A quadcopter's arms fold for transport. The user releases and clamps each one by hand from below, with this nut.

Requirements:
- Runs on a fixed M4 × 0.7 stud that points down and ends 14.7 mm below the nut's seat.
- Seats on a disc spring of 8 mm outside diameter, and presses it flat enough to give 210 N.
- Needs 3.5 turns to free the arm, and must come off fully for service.
- A peg beside the stud comes within 13.5 mm of its axis and reaches 1.6 mm below the seat.
- Fingers must reach the grip without touching the parts above it.
- Outdoors, dry; 600 a year.

Clamping to 210 N on an M4 thread takes about 0.2 × 210 × 4 = 170 N mm. On a 20 mm wheel, finger and thumb then push with about 8 N each, which is easy. The wheel's 10 mm radius also passes the peg with 3.5 mm to spare.

A hub of 8 mm diameter matches the disc spring and rises 7 mm above the 5 mm thick wheel, so the fingers work below the clamped parts. The M4 thread runs through all 12 mm, and the stud's end shows below it.

Six flutes of 3.5 mm radius cut 2 mm into the rim for grip, and its edges are chamfered 0.5 mm.

The nut is turned from 6061 bar, with the flutes milled across the rim. It is left plain. The load is far too small to ask for steel.

The model, in CadQuery:

```python
"""Thumb nut, as fitted: z = 0 is the wheel's lower face, and the seat is the hub's end at z = WHEEL_H."""

import cadquery as cq

LEAD_IN = 0.5
WHEEL_D, WHEEL_T, WHEEL_H, WHEEL_HUB_D, WHEEL_FLUTES, FLUTE_R, FLUTE_AT = 20, 5, 12, 8, 6, 3.5, 11.5

hub = cq.Workplane("XY").circle(WHEEL_HUB_D / 2).extrude(WHEEL_H)
flutes = (
    cq.Workplane("XY")
    .polarArray(FLUTE_AT, 0, 360, WHEEL_FLUTES)
    .circle(FLUTE_R)
    .extrude(WHEEL_T)
)
bore = cq.Workplane("XY").circle(2).extrude(WHEEL_H)

nut = (
    cq.Workplane("XY")
    .circle(WHEEL_D / 2)
    .extrude(WHEEL_T)
    .edges("%CIRCLE")
    .chamfer(LEAD_IN)
    .union(hub)
    .cut(flutes)
    .cut(bore)
)

result = nut
```
